One of two jaws that slide in a shared channel and carry long arms. Closed position; x outward from the gripper's centre, y from the channel's floor, z up from its middle.
- Channel: 14 × 14 mm, hard-anodised, mouth at x = 24.5. Travel 5 mm outward.
- The left jaw leaves free: for y < 7.5, everything out to x = −3.3, and above z = 2.5 out to x = −15. It needs the mirrored space for y > 7.5.
- A rod, 8 mm across on x = 0, comes 1.05 mm through the floor when open.
- Lever tip: 4 mm round, 5 mm thick, at x = 12.5, y = 5.7 to 6, entering through the floor. The lever pivots at x = 15, y = −6 and is about 5.2 mm wide at the floor.
- Arm: 3 mm plate on y = 10.5, with a tang 8.9 mm wide from x = 16.7 to where the plate widens, at x = 26.7 above (4 mm root radius) and x = 32.2 below (1 mm); M3 screws at (x, z) = (23.2, 0) and (30, 1).
- Load: 133 N outward, 71.5 mm up.
- Glass dust, greased once; 400 a year.

The arm's load tries to tip the jaw, so guide length matters most. A tail runs along the channel's floor to x = −14, beside the other jaw. That gives 38.5 mm of guide closed and 33.5 mm open, and each end carries at most 133 × 71.5/33.5 = 284 N.

The tail ends in a prong above z = 2.8, which passes over the other jaw and bears on the upper face. A saddle cut to z = 2.5 lets the other prong pass. The prong's root sees about 284 × 11 / (6.1 × 4.2²/6) = 175 MPa.

16MnCr5 is milled, case-hardened and ground to 0.03 mm of play in height and 0.04 mm in depth.

The lever's notch is 4.1 mm wide and flares toward the floor to clear the lever as it swings. A 1.3 mm relief under the tail clears the rod. The tang lies between two ribs 9 mm apart, so steel takes the moment, not the screws. The lower rib falls away over its last 2 mm, which keeps the load off its free end.

The model, in build123d:

```python
"""Right jaw."""

import math
from build123d import *

LEAD_IN = 0.3
ROOT_R = 0.5  # inside corners of hardened pieces
STROKE = 5
PIVOT_X = 15
LEVER_T = 5
LEVER_SEAT = 4.1  # width of the jaw's notch
JAW_H = 14
JAW_T = 14
JAW_PLAY_H, JAW_PLAY_T = 0.03, 0.04  # the jaws are ground to the anodised channel
LEVER_ROOM = LEVER_T + 0.2
JAW_HALF, JAW_NEAR, JAW_FAR = (JAW_H - JAW_PLAY_H) / 2, JAW_PLAY_T / 2, JAW_T - JAW_PLAY_T / 2
JAW_GROUND_TO, JAW_END, JAW_STEP, JAW_EDGE = 30, 33, 0.4, 0.5  # the end stands back from the ground faces
JAW_SHOULDER, JAW_NOSE, JAW_HEEL, JAW_TAIL = 15, 6.5, -3, -14
JAW_SPLIT, JAW_GAP, JAW_CORNER_R = 7.5, 0.2, 3.2  # the two tails lie side by side and don't touch
JAW_SADDLE, JAW_PRONG, JAW_ROOT_R = 2.5, 2.8, 1  # each tail ends in a prong that passes over the other jaw's saddle
JAW_RELIEF, JAW_RELIEF_FROM, JAW_RELIEF_TO = 1.3, 0.5, 3  # room for the rod's end
JAW_NOTCH_X = PIVOT_X - STROKE / 2
JAW_NOTCH_TOP, JAW_NOTCH_THROAT, JAW_NOTCH_FLARE, JAW_NOTCH_R = 8.4, 5, 26, 1.6
JAW_NOTCH_FLOOR = -LEVER_ROOM / 2 - ROOT_R
SEAT_DEPTH, SEAT_RIB_TO = 3.5, 26.5
SEAT_W, SEAT_FROM, SEAT_LEDGE_TO, SEAT_R = 9, 16.5, 31, 1.6
SEAT_BEARS_TO, SEAT_FALL = 29, 0.1  # the ledge falls away from here, so that the tang doesn't bear on its free end
SEAT_GAP = 0.2
TANG_SHOULDER_R = 4  # on the edge that the grip stretches
FINGER_SCREWS = [(23.2, 0), (30, 1)]  # both lie outside the channel when the jaws are open
FINGER_SCREW_D = 3
FINGER_SCREW_DRILL = 2.5
FINGER_SCREW_THREAD = 7
FINGER_SCREW_DEPTH = 8


def rounded(corners):
    """A face through corners (x, y) or (x, y, radius)."""
    with BuildSketch(mode=Mode.PRIVATE) as sketch:
        Polygon(*[c[:2] for c in corners], align=None)
        for x, y, radius in (c for c in corners if len(c) > 2):
            fillet(sketch.vertices().sort_by_distance((x, y, 0))[0], radius)
    face = sketch.sketch.face()
    return face if face.normal_at().Z > 0 else -face


def turned(profile):
    """A half section (radius, z) to revolve about z."""
    return Plane.XZ * rounded(profile)


def drilling(d, depth, thread=None, mouth=None, pointed=True):
    """A blind hole down from z = 0; thread: (diameter, depth); mouth: the countersink's diameter."""
    top = (thread[0] if thread else d) / 2
    rim = mouth / 2 if mouth else top + LEAD_IN
    step = [(top, -thread[1]), (d / 2, -thread[1])] if thread else []
    with BuildPart(mode=Mode.PRIVATE) as hole:
        revolve(turned([(0, 0), (rim, 0), (top, top - rim), *step, (d / 2, -depth), (0, -depth - (0.3 * d if pointed else 0))]), Axis.Z)
    return hole.part


def jaw_notch():
    """The lever's seat, flared to clear its arm and to lead it in."""
    mouth = LEVER_SEAT / 2 + (JAW_NOTCH_THROAT + 1) * math.tan(math.radians(JAW_NOTCH_FLARE))
    half = [(mouth, -1), (LEVER_SEAT / 2, JAW_NOTCH_THROAT), (LEVER_SEAT / 2, JAW_NOTCH_TOP, JAW_NOTCH_R)]
    return [(JAW_NOTCH_X + c[0], *c[1:]) for c in half] + [(JAW_NOTCH_X - c[0], *c[1:]) for c in reversed(half)]


def jaw_outline(near_tail, stock=0):
    """Seen from above, with stock on its two guide faces."""
    near, far, nose = JAW_NEAR - stock, JAW_FAR + stock, JAW_NEAR + JAW_STEP
    end = [(JAW_GROUND_TO, near), (JAW_GROUND_TO, nose), (JAW_END - JAW_EDGE, nose), (JAW_END, nose + JAW_EDGE), (JAW_END, far)]
    if near_tail:
        side = JAW_SPLIT - JAW_GAP / 2
        return rounded([(JAW_TAIL, JAW_RELIEF), (JAW_RELIEF_FROM, JAW_RELIEF, JAW_CORNER_R), (JAW_RELIEF_TO, near), *end,
                        (JAW_NOSE, far), (JAW_NOSE, side, JAW_CORNER_R), (JAW_TAIL, side)])
    side = JAW_SPLIT + JAW_GAP / 2
    return rounded([(JAW_TAIL, side), (JAW_NOSE, side, JAW_CORNER_R), (JAW_NOSE, near), *end, (JAW_TAIL, far)])


def jaw_side():
    """Seen along y: the end, the saddle, and the tail with its prong."""
    top, c, rise = JAW_HALF, LEAD_IN, JAW_NOSE - JAW_CORNER_R
    end = [(JAW_GROUND_TO, top), (JAW_GROUND_TO, top - JAW_STEP), (JAW_END - JAW_EDGE, top - JAW_STEP), (JAW_END, top - JAW_STEP - JAW_EDGE)]
    return rounded([*[(x, -z) for x, z in end], *reversed(end), (JAW_SHOULDER, top), (JAW_SHOULDER, JAW_SADDLE, JAW_ROOT_R), (rise, JAW_SADDLE, JAW_ROOT_R), (rise, top),
                    (JAW_TAIL + c, top), (JAW_TAIL, top - c), (JAW_TAIL, JAW_PRONG), (JAW_HEEL, JAW_PRONG, JAW_ROOT_R), (JAW_HEEL, c - top), (JAW_HEEL + c, -top)])


def jaw_seat():
    """Round the upper rib, the tang's pocket and the ledge below it."""
    out = JAW_H / 2 + 3
    return [(SEAT_RIB_TO, out), (SEAT_RIB_TO, SEAT_W / 2, TANG_SHOULDER_R + SEAT_GAP), (SEAT_FROM, SEAT_W / 2, SEAT_R), (SEAT_FROM, -SEAT_W / 2, SEAT_R),
            (SEAT_BEARS_TO, -SEAT_W / 2), (SEAT_LEDGE_TO, -SEAT_W / 2 - SEAT_FALL), (SEAT_LEDGE_TO, -out)]


near_tail = True
mirrored = False

floor, lead = JAW_T - SEAT_DEPTH, [(JAW_NEAR, JAW_HALF - LEAD_IN), (JAW_NEAR + LEAD_IN, JAW_HALF), (JAW_NEAR, JAW_HALF)]
with BuildPart() as block:
    extrude(jaw_outline(near_tail), JAW_H, both=True)
    extrude(Plane.XZ * jaw_side(), 2 * JAW_T, both=True, mode=Mode.INTERSECT)
    for s in (1, -1):
        extrude(Plane.YZ * rounded([(y, s * z) for y, z in lead]), JAW_END, mode=Mode.SUBTRACT)
    with BuildPart(mode=Mode.SUBTRACT) as notch:
        extrude(Pos(Z=JAW_NOTCH_FLOOR) * rounded(jaw_notch()), JAW_H)
        fillet(notch.edges().group_by(Axis.Z)[0], ROOT_R)
    with BuildPart(mode=Mode.SUBTRACT) as seat:
        extrude(Plane.XZ.offset(-floor) * rounded([*jaw_seat(), (JAW_END + 1, -JAW_H), (JAW_END + 1, JAW_H)]), -JAW_T)
        fillet(seat.edges().group_by(Axis.Y)[0], ROOT_R)
    with Locations(*[Location((x, floor, z), (-90, 0, 0)) for x, z in FINGER_SCREWS]):
        add(drilling(FINGER_SCREW_DRILL, FINGER_SCREW_DEPTH, (FINGER_SCREW_D, FINGER_SCREW_THREAD)), mode=Mode.SUBTRACT)
    if mirrored:
        mirror(about=Plane.YZ, mode=Mode.REPLACE)

result = block.part
```
